This wheel takes the drive from a worm and passes it on at a further 4:1. It turns freely on a fixed 2 mm steel pin between two bosses 10.8 mm apart. All distances along the pin start at the first boss.

The worm has one start, module 0.5, a 20° pressure angle, a 5.5 mm pitch diameter and a right-handed thread at 5.2°. Its axis crosses 8 mm from the pin, at 1.7 mm, and one wheel turn takes 21 worm turns. The driven gear has 36 teeth of the same module, shifted by −0.2, and is 19.05 mm over the tips. It stands 11.45 mm away, from 7.3 to 10.3 mm. The mounting board lies 7 mm below the pin.

Speed is 480 rpm and the worst torque 23 mN m, in either direction. Grease is put in once. 20,000 a year.

The ratios fix 21 teeth for the worm and 36 / 4 = 9 for the pinion. I mould both in one piece of acetal, which slides well on steel and needs no joint between them.

The 21 teeth are 3 mm wide and helical at 5.2°, to lie along the worm's thread. Over that width they twist by only 3°, so the wheel can turn out of a plain cavity as the mould opens. At 11.5 mm over the tips it clears the board by 1.25 mm.

Nine teeth would be undercut at 20°. A shift of +0.7 prevents that and fits the 11.45 mm centres with 0.05 mm of closing. The pinion's root is 3.65 mm, which leaves 0.75 mm round the 2.15 mm bore.

A 6.2 mm shank joins the two and stops 0.5 mm before the large gear, which would otherwise strike it. The length of 10.4 mm gives 0.4 mm of end play.

The part in build123d (millimetres):

```python
"""Worm wheel, along z from the outer face of its 21 teeth. That face stands 0.2 mm from the first boss when the end play is shared equally."""

import math
from build123d import *

RUN_PLAY = 0.15  # of the moulded bore on the ground pin, on the diameter
LEAD_IN = 0.3
MODULE, PRESSURE_ANGLE, BACKLASH = 0.5, 20, 0.1
FACE = 3
TOOTH_ROUND = 0.2  # least height of the full round at the bottom of each gap
WHEEL_TEETH = 21  # one worm start
WHEEL_PINION_TEETH, WHEEL_PINION_SHIFT, WHEEL_PINION_TIP_D, WHEEL_PINION_ROOT_D = 9, 0.7, 5.95, 3.65
WORM_PITCH_D = 5.5
WHEEL_TWIST = math.degrees(FACE * MODULE / WORM_PITCH_D / (MODULE * WHEEL_TEETH / 2))  # right-handed teeth at the worm's lead angle
WHEEL_L = 10.4
WHEEL_SHANK_D, WHEEL_PINION_L = 6.2, 3.8
GEAR_PIN_D = 2
BASE = (Align.CENTER, Align.CENTER, Align.MIN)


def polar(r, angle):
    return r * math.cos(angle), r * math.sin(angle)


def bore(start, way, d, depth, mouth=LEAD_IN, draft=0):
    """A hole with a lead-in chamfer, to be subtracted; with draft, d is its size at the far end."""
    wide = d / 2 + (depth - mouth) * math.tan(math.radians(draft))
    with BuildPart(mode=Mode.PRIVATE) as hole:
        with BuildSketch(Plane.XZ):
            Polygon((0, 0), (wide + mouth, 0), (wide, mouth), (d / 2, depth), (0, depth), align=None)
        revolve(axis=Axis.Z)
    return Plane(start, z_dir=way) * hole.part


def teeth(count, shift=0, tip_d=None, root_d=None):
    """The outline of an involute gear with round-bottomed gaps, and a tooth on +x."""
    alpha, pitch = math.radians(PRESSURE_ANGLE), MODULE * count / 2
    base = pitch * math.cos(alpha)
    root = root_d / 2 if root_d else pitch + MODULE * (shift - 1.25)
    tip = tip_d / 2 if tip_d else pitch + MODULE * (shift + 1)
    thickness = MODULE * (math.pi / 2 + 2 * shift * math.tan(alpha)) - BACKLASH / 2

    def half(r):
        angle = math.acos(min(base / r, 1))
        return thickness / 2 / pitch + math.tan(alpha) - alpha - math.tan(angle) + angle

    low, step = max(base, root + TOOTH_ROUND), 2 * math.pi / count
    flank = [low + (tip - low) * share for share in (0, 0.1, 0.3, 0.6, 1)]
    with BuildSketch(mode=Mode.PRIVATE) as outline:
        with BuildLine():
            for middle in (k * step for k in range(count)):
                for hand in (-1, 1):
                    Spline(*(polar(r, middle + hand * half(r)) for r in flank))
                ThreePointArc(*(polar(tip, middle + hand * half(tip)) for hand in (-1, 0, 1)))
                ThreePointArc(polar(low, middle + half(low)), polar(root, middle + step / 2), polar(low, middle + step - half(low)))
        make_face()
    return outline.sketch


with BuildPart() as wheel:
    outline = teeth(WHEEL_TEETH)
    loft([Rot(0, 0, -WHEEL_TWIST / 2) * outline, Pos(0, 0, FACE) * Rot(0, 0, WHEEL_TWIST / 2) * outline], ruled=True)
    Cylinder(WHEEL_SHANK_D / 2, WHEEL_L - WHEEL_PINION_L, align=BASE)
    extrude(teeth(WHEEL_PINION_TEETH, WHEEL_PINION_SHIFT, WHEEL_PINION_TIP_D, WHEEL_PINION_ROOT_D), WHEEL_L)
    add(bore((0, 0, 0), (0, 0, 1), GEAR_PIN_D + RUN_PLAY, WHEEL_L), mode=Mode.SUBTRACT)

result = wheel.part
```
